We need the pivot pin for a short lifting arm. It is fixed in the arm and turns in two bronze bushes below it.

Datum is the arm's underside. The arm is 18 mm thick with a 25 mm bore. The bushes are each 20 mm long, centred 10 and 53 mm below the datum, with a bore of 24.96 mm once pressed in. The lower bush's thrust face is 63 mm below the datum. A washer of 34 mm diameter and 3 mm thickness must run there with 0.5 mm of end play and keep the arm from lifting out.

The arm is loaded with 1.83 kN at up to 82 mm from the pivot, and the pin takes that whole moment. It swings 90° twice a cycle, unloaded, about three cycles a minute. Dust and damp get in. 120 pins a year.

The moment is 1.83 kN x 82 mm, about 150 N m, and it peaks at the arm's underside. On a diameter of 24.91 mm that is 150,000 / 1,517 mm³, about 99 MPa. Strength is ample, and wear decides the steel: 42CrMo4, turned, induction-hardened where it runs and ground.

The running length is 24.91 mm in diameter, which leaves 0.05 mm of play in the bushes. It is 63.5 mm long, so a washer drawn against its end leaves the 0.5 mm of end play. An M8 thread, 16 mm deep, holds that washer.

In the arm the pin is 25.04 mm over 15 mm, for a press fit. The last 3 mm are relieved to 24.5, so the grinding wheel can run out before the head. The head, 32 x 3 mm, stops the pin on top of the arm and carries the downward pull of the washer. The lower end has a 1 mm chamfer to enter the bushes.

The model, in build123d:

```python
"""Arm pin. Pressed into its arm; the long end runs in the bushes.

Z points up from the pin's lower end; the arm's underside is at z = 63.5.
"""

import math
from build123d import *

PITCH = {4: 0.7, 5: 0.8, 6: 1, 8: 1.25, 10: 1.5, 12: 1.75, 16: 2}
ARM_T = 18
PIN_D, PIN_PLAY, PIN_PRESS, PIN_HEAD, PIN_RELIEF = 25, 0.09, 0.04, (32, 3), (24.5, 3)  # pressing the bushes in takes 0.04 of the play
HUB_L = 58
BUSH_FLANGE = (38, 2.5)
END_PLAY = 0.5
PIN_L = HUB_L + 2 * BUSH_FLANGE[1] + END_PLAY  # below the arm
END_TAP = 16
PX = (1, 0, 0)
PY = (0, 1, 0)
PZ = (0, 0, 1)
NZ = (0, 0, -1)
CUT, LOW = Mode.SUBTRACT, (Align.CENTER, Align.CENTER, Align.MIN)


def at(x, y, z, up=PZ, along=None):
    """A place whose own z points along up."""
    return Location(Plane((x, y, z), x_dir=along or (PY if up[0] else PX), z_dir=up))


def boss(d, length, *places, mode=Mode.ADD):
    with Locations(*(places or [Location()])):
        Cylinder(d / 2, length, align=LOW, mode=mode)


def holes(d, depth, *places):
    """Holes from the faces at places, whose z points out of the metal."""
    with Locations(*places):
        Hole(d / 2, depth)


def blind_taps(d, depth, *places):
    """Tapped holes; the drill goes three pitches deeper."""
    core, drilled = (d - PITCH[d]) / 2, depth + 3 * PITCH[d]
    holes(d, depth, *places)
    holes(2 * core, drilled, *places)
    with Locations(*[p * Location((0, 0, -drilled), (180, 0, 0)) for p in places]):
        Cone(core, 0, core * math.tan(math.radians(31)), align=LOW, mode=CUT)


def rims(part, d, *heights):
    """The circular edges of diameter d at those heights."""
    return [e for e in part.edges().filter_by(GeomType.CIRCLE) if abs(2 * e.radius - d) < 0.005 and any(abs(e.center().Z - z) < 0.005 for z in heights)]


with BuildPart() as pin:
    boss(PIN_D - PIN_PLAY, PIN_L)
    boss(PIN_D + PIN_PRESS, ARM_T - PIN_RELIEF[1], at(0, 0, PIN_L))
    boss(*PIN_RELIEF, at(0, 0, PIN_L + ARM_T - PIN_RELIEF[1]))
    boss(*PIN_HEAD, at(0, 0, PIN_L + ARM_T))
    chamfer(rims(pin, PIN_D - PIN_PLAY, 0) + rims(pin, PIN_HEAD[0], PIN_L + ARM_T + PIN_HEAD[1]), 1)
    blind_taps(8, END_TAP, at(0, 0, 0, NZ))

result = pin.part
```
